This link pulls a swashplate ring round with the rotor. It hangs from a hinged arm and ends in a ball joint on the ring, which slides and tilts up to 10° as it turns at up to 1,400 rpm.

Take the ball's centre as datum. The joint's spherical plain bearing is 12 mm outside and 4 mm wide, with its axis pointing out from the mast; the ring's lug begins 5 mm inward of the datum. The arm's knee is 26.5 mm above, on an M3 screw at right angles to the ball's axis. The arm's end is 6 mm wide with a 5.2 mm end radius, and has a 0.5 mm shim on each side.

Allow 20 N sideways at the ball. It works outdoors in showers. Make 80 a year.

The arm and its shims take 7 mm, so the top is a fork with a 7 mm slot between two 3.5 mm tines. The slot's floor lies 9 mm below the knee, which lets the arm's 5.2 mm end swing freely. One tine has a 3.1 mm hole and the other is threaded M3, so the knee needs no nut.

At the bottom, an eye of 8 mm radius holds the spherical bearing in a 12.03 mm seat, fixed with retaining compound. The link is 6 mm thick. An eye of that full thickness would leave 2 mm between eye and lug, which is just too little for the ring's tilt. At 10° the ball moves 2 mm inward while the arm holds the knee out, so the link leans 5.8° and stands 15.8° to the lug, which reaches below the eye. The full eye's lower edge would then come 3 cos 15.8° + 8 sin 15.8° = 5.07 mm inward, and strike the lug by 0.07 mm. So the eye's inner face, toward the mast, is cut back 1 mm, flush with the bearing. Its edge comes 2 cos 15.8° + 8 sin 15.8° = 4.10 mm inward, which leaves 0.9 mm at full tilt.

The shank between them is 8 × 6 mm. A 20 N side load over the full 26.5 mm gives 530 N·mm, about 8 MPa, so 6061-T6 is ample. Everything but the cross hole and that cut is milled from one face of flat bar.

CAD program (CadQuery, mm):

```python
"""Driver link."""

import cadquery as cq

LEAD_IN = 0.4
BOND = 0.03                                      # play in a seat that takes retaining compound
HUB_Z = 258                                      # the blades' plane
HUB_BOLT = -28
KNEE_BEARING = (3, 7, 3)
SHIM = 0.5
KNEE_DROP = 7
DRIVER_LINK_T = 6
DRIVER_TINE = 3.5
DRIVER_EYE = 12
EYE_W = 4                                        # the spherical bearing's width
SWASH_Z = 188
UPPER_BALL = 8.5
EYE_SEAT = DRIVER_EYE + BOND
DRIVER_LINK = HUB_Z + HUB_BOLT - KNEE_DROP - SWASH_Z - UPPER_BALL


def make_driver_link():
    """Origin in the ball, whose axis is Z; the fork is at +Y."""
    gap = KNEE_BEARING[2] + SHIM
    wide, top = gap + DRIVER_TINE, DRIVER_LINK + 3.5
    root = DRIVER_LINK - 9
    fork = (
        cq.Workplane("XY")
        .polyline([(4, -2), (4, 13), (wide, 17), (wide, top), (gap, top), (gap, root),
                   (-gap, root), (-gap, top), (-wide, top), (-wide, 17), (-4, 13), (-4, -2)])
        .close()
        .extrude(DRIVER_LINK_T / 2, both=True)
    )
    fork = fork.edges(cq.selectors.BoxSelector((-wide - 1, 12, -1), (wide + 1, 17.2, 1))).fillet(3)
    fork = fork.edges("|Z and >Y").edges("<X or >X").fillet(1)
    fork = fork.edges(cq.selectors.BoxSelector((-gap - 0.5, root - 0.2, -1), (gap + 0.5, root + 0.2, 1))).fillet(2.2)

    eye = cq.Workplane("XY").circle(DRIVER_EYE / 2 + 2).extrude(DRIVER_LINK_T / 2, both=True)
    link = fork.union(eye)
    link = link.edges(cq.selectors.BoxSelector((-5, 6, -1), (5, 8, 1))).fillet(2.5)

    # the eye's inner face clears the lug at full tilt
    relief = (
        cq.Workplane("XY")
        .box(4 * DRIVER_EYE, 4 * DRIVER_EYE, DRIVER_LINK_T)
        .translate((0, DRIVER_EYE / 2 + 3 - 2 * DRIVER_EYE, -EYE_W / 2 - DRIVER_LINK_T / 2))
    )
    link = link.cut(relief)
    link = link.faces(">Z").workplane(origin=(0, 0, 0)).cskHole(EYE_SEAT, EYE_SEAT + 2 * LEAD_IN, 90)

    pin = cq.Workplane("YZ", origin=(0, DRIVER_LINK, 0))
    link = link.cut(pin.circle(3.1 / 2).extrude(wide))
    link = link.cut(pin.circle(3 / 2).extrude(-wide))
    return link


result = make_driver_link()
```
